Welding current has to leave a slowly turning table without passing through its bearing. Two fixed, sprung bronze shoes rub on a track at the table's centre. Design the track.

- It mounts on the end of a steel hub, 230 mm outside and 150 mm bore, with six M10 threads on a 93 mm radius.
- The shoes are 40 mm in diameter, centred on a 135 mm radius, opposite each other.
- Current is 400 A at 60% duty, and one shoe may have to carry it all.
- A fixed plate faces the hub's end, 27 mm away. Track and screw heads must fit in between.
- Speed is at most 0.6 rpm, both ways.
- Dust and fume from welding; six a year.

Copper suits this job: it carries the current with little heat, and at 0.6 rpm wear is slow. The ring is turned from a copper blank and drilled.

The shoes sweep from 115 to 155 mm radius. A 320 mm outside diameter leaves 5 mm beyond them. The 150 mm bore matches the hub's.

Since the track lies wholly outside the 230 mm hub, current must run inward through the ring. At 15 mm thick, a path as wide as one shoe has 40 × 15 = 600 mm², so even 400 A through one shoe is only 0.67 A/mm².

Six 11 mm holes take M10 button-head screws. Their 17.5 mm heads end at 102 mm radius, 13 mm inside the track. They stand 5.5 mm high, so 27 − 15 − 5.5 = 6.5 mm remains to the fixed plate. Countersinks would have thinned the metal where the current crosses into the hub.

The model, in CadQuery:

```python
"""Earth ring."""

import cadquery as cq

CLEAR = {4: 4.5, 5: 5.5, 6: 6.6, 8: 9, 10: 11, 12: 13.5, 16: 17.5, 20: 22, 24: 26, 30: 33}
EARTH_BORE = 150
EARTH_RING_D = 320
EARTH_RING_T = 15

result = (
    cq.Workplane("XY")
    .circle(EARTH_RING_D / 2)
    .circle(EARTH_BORE / 2)
    .polarArray(93, 0, 360, 6)
    .circle(CLEAR[10] / 2)
    .extrude(EARTH_RING_T)
)
```
